A hardened Ø4 pin lies half sunk in the face of an aluminium plate and carries a strut's joint; this part presses down the pin's outer end. Measured along the pin from the joint's middle, the joint's slot ends at 8.1 mm and the pin at 16 mm. Two M2.5 screws come up through the plate at 12.5 mm, 5 mm either side of the pin, and stand 3.5 mm above the face. They are tightened to 0.3 N m. The strut's peak puts about 80 N on this end. The strut leans over the part by up to 33° along the pin and 25° across it, so nothing may stand more than 4.5 mm above the face. Production is 3,600 a year.

All the clamping force must reach the pin, so the bar's underside stays 0.3 mm above the plate and only its half-round groove touches. Its inner edge is at 8.3 mm, back from the slot, so it can't rub on the joint.

The screws give about 0.3 / (0.2 x 0.0025) = 600 N each, far above the 80 N load. They bend the bar over the pin: 1,200 x 10 / 4 = 3,000 N mm on about 4.4 mm³ is roughly 700 MPa, where only 2.2 mm of steel is left. That calls for hardened stainless 420.

The bar is 20 x 8 mm, milled, with its top at 4.2 mm. The screws engage 3.2 mm in tapped holes and end below the top. A 1.5 mm bevel, cut corners and a shallow conical scallop around the joint's middle make room for the leaning strut.

The model, in build123d:

```python
"""Side clamp."""

from math import radians, tan
from build123d import *

SLOT_W = 16.2
PLATE_PIN_D = 4
CLAMP_GAP, CLAMP_TOP = 0.3, 4.2  # over the plate's face
CLAMP_EDGE = SLOT_W / 2 + 0.2  # back from the slot's wall by their float on the screws: the clamps touch only the pin
CLAMP_L, CLAMP_W, CLAMP_CORNER, CLAMP_INNER_CORNER, CLAMP_BEVEL = 20, 8, 3, 3.5, 1.5
CLAMP_SCREW_PITCH, CLAMP_SCREW_OUT = 10, 12.5
SCALLOP_R, SCALLOP_SLOPE = 10.8, 30  # room for the leaning fork
SCREW_D = 2.5


def chamfered(corners):
    """Corners (diameter, z) or (diameter, z, chamfer) as points (radius, z); the contour's two ends lie on end faces."""
    points = [Vector(c[0] / 2, c[1]) for c in corners]
    out = []
    for k, (corner, p) in enumerate(zip(corners, points)):
        if len(corner) == 2:
            out.append((p.X, p.Y))
            continue
        for step in (-1, 1):
            way = (points[k + step] - p).normalized() if 0 <= k + step < len(points) else None
            q = p + way * abs(corner[2]) if way else p - Vector(corner[2], 0)
            out.append((q.X, q.Y))
    return out


def half_section(outside, inside=None):
    """The half section of a turned piece; both contours run upward. A bore's end chamfers are negative: they open outward."""
    bore = chamfered(inside) if inside else [(0, outside[0][1]), (0, outside[-1][1])]
    with BuildSketch(Plane.XZ) as section:
        Polygon(*chamfered(outside), *bore[::-1], align=None)
    return section.sketch


def scallop():
    """A shallow cone about a joint's middle, which ends in the clamps' top."""
    with BuildPart() as cone:
        revolve(half_section([(0.02, CLAMP_TOP - SCALLOP_R * tan(radians(SCALLOP_SLOPE))), (2 * SCALLOP_R + 2, CLAMP_TOP + tan(radians(SCALLOP_SLOPE)))]), Axis.Z)
    return cone.part


def side_clamp_outline():
    """The origin lies between the screws; the joint lies toward -y."""
    with BuildSketch() as outline:
        with Locations((0, CLAMP_EDGE - CLAMP_SCREW_OUT)):
            Rectangle(CLAMP_L, CLAMP_W, align=(Align.CENTER, Align.MIN))
        chamfer(outline.vertices().group_by(Axis.Y)[-1], CLAMP_CORNER)
        chamfer(outline.vertices().group_by(Axis.Y)[0], CLAMP_INNER_CORNER)
    return outline.sketch


with BuildPart() as clamp:
    extrude(Pos(Z=CLAMP_GAP) * side_clamp_outline(), CLAMP_TOP - CLAMP_GAP)
    chamfer(clamp.edges().group_by(Axis.Z)[-1], CLAMP_BEVEL)
    Cylinder(PLATE_PIN_D / 2, 2 * CLAMP_W, rotation=(90, 0, 0), mode=Mode.SUBTRACT)
    with Locations((0, -CLAMP_SCREW_OUT)):
        add(scallop(), mode=Mode.SUBTRACT)
    with GridLocations(CLAMP_SCREW_PITCH, 0, 2, 1):
        Hole(SCREW_D / 2, 2 * CLAMP_TOP)

result = clamp.part
```
